A rotary air drive needs a rear body that holds 10 bar and carries two sliding stops. From the joint plane, rearward positive: a skirt enters a flange recess of 63 mm down to -4 mm, and the chamber, 57 mm across with 6 mm corners, runs from there to 15 mm. A 24 x 5 mm bearing for the 15 mm shaft ends at 27.5 mm. A ring seats at 17 mm on a 55 mm pilot and ends at 29.5 mm; its 50 mm bore forms the outer side of a T-slot. The slot takes clamp pieces between radii 17.25 and 27.25 mm, from 20 to 26 mm, pulled up with 7.5 kN each. Four M4 screws on a 70 mm circle, at 45° to x and y, press the joint with 15 kN. A 4 mm dowel sits at x 36, y 0, and two 4 mm pins at x ±5.5, y 19 reach 17.2 mm. A 5 mm spring pin, which ends the stops' travel, stands in the ring at x 0, y 31 and ends at 13 mm. Two M5 ports lie 20° beside the top, which is +y. Stay within the 83 mm square flange. Yearly need: 4,000.

Nearly every surface is round about the shaft, so I turn the body from 6061-T6 bar, then drill, port and anodise it.

The skirt is 62.96 mm across, and with it the housing carries the whole cylindrical chamber wall. Its end must be the only face that touches, so the outer rim stands back 0.1 mm. The land is 2.6 mm wide, and 15 kN on it gives 31 MPa, enough to shut the joint. A groove in the skirt takes an O-ring for the outside. The chamber's mouth is rounded by only 0.1 mm, because seals cross it and a chamfer would leak.

At the rear, a 39 mm boss is undercut to 34 mm and leaves a 3.5 mm lip, the inner half of the T-slot. The slot's floor lies at 19 mm, 1 mm below the clamp pieces.

Each port has a 9 mm spot face and narrows to a 2.5 mm passage, which meets the wall just before the rounded corner begins.

The part in FreeCAD (millimetres):

```python
"""Housing."""

import FreeCAD as App
import Part
from FreeCAD import Vector
from math import cos, radians, sin, tan

PITCH = {4: 0.7, 5: 0.8, 6: 1.0, 10: 1.0}  # M4, M5, M6, M10x1
TAP_DRILL = {4: 3.3, 5: 4.2, 6: 5.0, 10: 9.0}
CLEARANCE = {4: 4.5, 5: 5.5}
DRILL_POINT = 140
EDGE, LEAD_IN = 0.5, 0.3  # chamfers on outer edges, and at the mouths of seats
TAP_LEAD = 2.5  # pitches at a tap's tip that cut no full thread
SLIP = 0.1
CHAMBER_D = 57
CHAMBER_CORNER = 6
FLANGE_DEPTH, HOUSING_DEPTH = 10, 15
PASSAGE_D = 15.5  # round the shaft in the chamber's floor
SKIRT_D, SKIRT_L, SKIRT_PLAY, JOINT_GAP = 63, FLANGE_DEPTH - CHAMBER_CORNER, 0.04, 0.1
MOUTH_ROUND = 0.1
ORING_GROOVE_D = 61.4
ORING_GROOVE_W = 1.3
ORING_Z = -1.7
BEARING_OD = 24
BEARING_W = 5
SEAT_D = BEARING_OD - 0.01  # M7
RELIEF_D, RELIEF_H = 21.5, 0.5  # the shoulder touches the outer ring only
HOUSING_D, HOUSING_H, HOUSING_EDGE = 81, 17, 1
BOSS_D, FACE_Z, MOUTH_D, MOUTH_H = 39, 29.5, 27, 2
LIP_T, NECK_D, SLOT_FLOOR_Z = 3.5, 34, 19  # the undercut and the floor, 1 under the clamp pieces
PILOT_D, PILOT_PLAY = 55, 0.04  # centres the scale ring
PORT_M, PORT_ANGLE, PORT_Z, PORT_FACE_D, PORT_FACE_H = 5, 20, 7.5, 9, 0.4  # M5 air ports to ISO 16030
PORT_SINK, PORT_FULL_THREAD, PORT_DRILLED, ORIFICE_D = 5.6, 5, 8.5, 2.5
PORT_THREAD = PORT_FULL_THREAD + TAP_LEAD * PITCH[PORT_M]
BOLT_M = 4
BOLT_CIRCLE = 70
DOWEL_D = 4
DOWEL_R = 36
DOWEL_DRILLED = 6.5
RING_H = FACE_Z - HOUSING_H
STOP_PIN_D = 5
STOP_PIN_L = 18
STOP_PIN_R = 31
STOP_PIN_OUT = 1.5
STOP_PIN_SEAT = STOP_PIN_L - STOP_PIN_OUT - RING_H  # depth in the housing
DIVIDER_PIN_PITCH = 11
DIVIDER_PIN_Y = 19
DIVIDER_PIN_SEAT = 2.8


def polar(radius, angle):
    return radius * cos(radians(angle)), radius * sin(radians(angle))


def point_length(d, angle=DRILL_POINT):
    return d / 2 / tan(radians(angle / 2))


def revolved(face):
    return face.revolve(Vector(0, 0, 0), Vector(0, 0, 1), 360)


def polygon_face(outline):
    points = [Vector(x, 0, z) for x, z in outline]
    return Part.Face(Part.makePolygon(points + points[:1]))


def hole_tool(*steps, sink=0, pointed=True):
    """The room of a stepped hole below z = 0. steps: (diameter, depth) from the mouth down; sink: diameter of its 90 degree chamfer."""
    mouth = steps[0][0]
    outline = [(0, 0), (max(sink, mouth) / 2, 0)] + ([(mouth / 2, (mouth - sink) / 2)] if sink else [])
    for (d, depth), (next_d, _) in zip(steps, [*steps[1:], (0, 0)]):
        drop = point_length(d - next_d) if pointed and (d, depth) == steps[-1] else 0
        outline += [(d / 2, -depth), (next_d / 2, -depth - drop)]
    return revolved(polygon_face(outline))


def bearing_seat():
    return hole_tool((SEAT_D, BEARING_W), (RELIEF_D, BEARING_W + RELIEF_H), sink=SEAT_D + 2 * LEAD_IN, pointed=False)


def pin_seat(d, depth):
    return hole_tool((d, depth), sink=d + 2 * LEAD_IN, pointed=False)


def upward(tool):
    return tool.rotated(Vector(0, 0, 0), Vector(1, 0, 0), 180)


def chamber_section(start, floor):
    """The part of the chamber between the joint and one floor."""
    r, c, m = CHAMBER_D / 2, CHAMBER_CORNER, MOUTH_ROUND
    k = cos(radians(45))
    p1 = Vector(0, 0, start)
    p2 = Vector(r + m, 0, start)
    p3 = Vector(r, 0, start + m)
    p4 = Vector(r, 0, floor - c)
    p5 = Vector(r - c, 0, floor)
    p6 = Vector(0, 0, floor)
    mouth_mid = Vector(r + m - m * k, 0, start + m - m * k)
    corner_mid = Vector(r - c + c * k, 0, floor - c + c * k)
    edges = [
        Part.LineSegment(p1, p2).toShape(),
        Part.Arc(p2, mouth_mid, p3).toShape(),
        Part.LineSegment(p3, p4).toShape(),
        Part.Arc(p4, corner_mid, p5).toShape(),
        Part.LineSegment(p5, p6).toShape(),
        Part.LineSegment(p6, p1).toShape(),
    ]
    return Part.Face(Part.Wire(edges))


BOLTS = [polar(BOLT_CIRCLE / 2, 45 + 90 * k) for k in range(4)]
DOWEL = (DOWEL_R, 0)
DIVIDER_PINS = [(side * DIVIDER_PIN_PITCH / 2, DIVIDER_PIN_Y) for side in (1, -1)]

mouth = hole_tool((MOUTH_D, MOUTH_H), sink=MOUTH_D + 2 * LEAD_IN, pointed=False)
seat = bearing_seat()
pin_hole = DOWEL_D + SLIP
port = hole_tool((PORT_M, PORT_THREAD), (TAP_DRILL[PORT_M], PORT_DRILLED), sink=PORT_SINK)
ports = [
    App.Placement(
        Vector(*polar(HOUSING_D / 2 - PORT_FACE_H, 90 + side * PORT_ANGLE), PORT_Z),
        App.Rotation(Vector(0, 0, 1), Vector(*polar(1, 90 + side * PORT_ANGLE), 0)),
    )
    for side in (1, -1)
]
pilot_r, skirt_r, lip_z = (PILOT_D - PILOT_PLAY) / 2, (SKIRT_D - SKIRT_PLAY) / 2, FACE_Z - LIP_T
housing_r, neck_r, boss_r, groove_r = HOUSING_D / 2, NECK_D / 2, BOSS_D / 2, ORING_GROOVE_D / 2
chamber = chamber_section(-SKIRT_L, HOUSING_DEPTH)

section = polygon_face([
    (0, -SKIRT_L),
    (skirt_r - LEAD_IN, -SKIRT_L), (skirt_r, -SKIRT_L + LEAD_IN),
    # O-ring groove
    (skirt_r, ORING_Z - ORING_GROOVE_W / 2), (groove_r, ORING_Z - ORING_GROOVE_W / 2),
    (groove_r, ORING_Z + ORING_GROOVE_W / 2), (skirt_r, ORING_Z + ORING_GROOVE_W / 2),
    (skirt_r, JOINT_GAP),
    (housing_r - EDGE, JOINT_GAP), (housing_r, JOINT_GAP + EDGE),
    (housing_r, HOUSING_H - HOUSING_EDGE), (housing_r - HOUSING_EDGE, HOUSING_H),
    (pilot_r, HOUSING_H),
    (pilot_r, SLOT_FLOOR_Z - EDGE), (pilot_r - EDGE, SLOT_FLOOR_Z),
    (neck_r, SLOT_FLOOR_Z), (neck_r, lip_z), (boss_r, lip_z),
    (boss_r, FACE_Z - LEAD_IN), (boss_r - LEAD_IN, FACE_Z),
    (0, FACE_Z),
])
housing = revolved(section)

cuts = [
    revolved(chamber),
    upward(pin_seat(PASSAGE_D, FACE_Z - HOUSING_DEPTH)).translated(Vector(0, 0, HOUSING_DEPTH)),
    mouth.translated(Vector(0, 0, FACE_Z)),
    seat.translated(Vector(0, 0, FACE_Z - MOUTH_H)),
]
cuts += [Part.makeCylinder(CLEARANCE[BOLT_M] / 2, FACE_Z, Vector(x, y, 0)) for x, y in BOLTS]
cuts.append(upward(pin_seat(pin_hole, DOWEL_DRILLED)).translated(Vector(*DOWEL, JOINT_GAP)))
cuts += [upward(pin_seat(pin_hole, DIVIDER_PIN_SEAT)).translated(Vector(x, y, HOUSING_DEPTH)) for x, y in DIVIDER_PINS]
cuts.append(pin_seat(STOP_PIN_D, STOP_PIN_SEAT).translated(Vector(0, STOP_PIN_R, HOUSING_H)))

port_face = Part.makeCylinder(PORT_FACE_D / 2, 2 * PORT_FACE_H)
orifice = Part.makeCylinder(ORIFICE_D / 2, (HOUSING_D - CHAMBER_D) / 2, Vector(0, 0, 0), Vector(0, 0, -1))
for place in ports:
    cuts += [tool.transformed(place.toMatrix()) for tool in (port_face, port, orifice)]

for tool in cuts:
    housing = housing.cut(tool)

result = housing.removeSplitter()
Part.show(result)
```
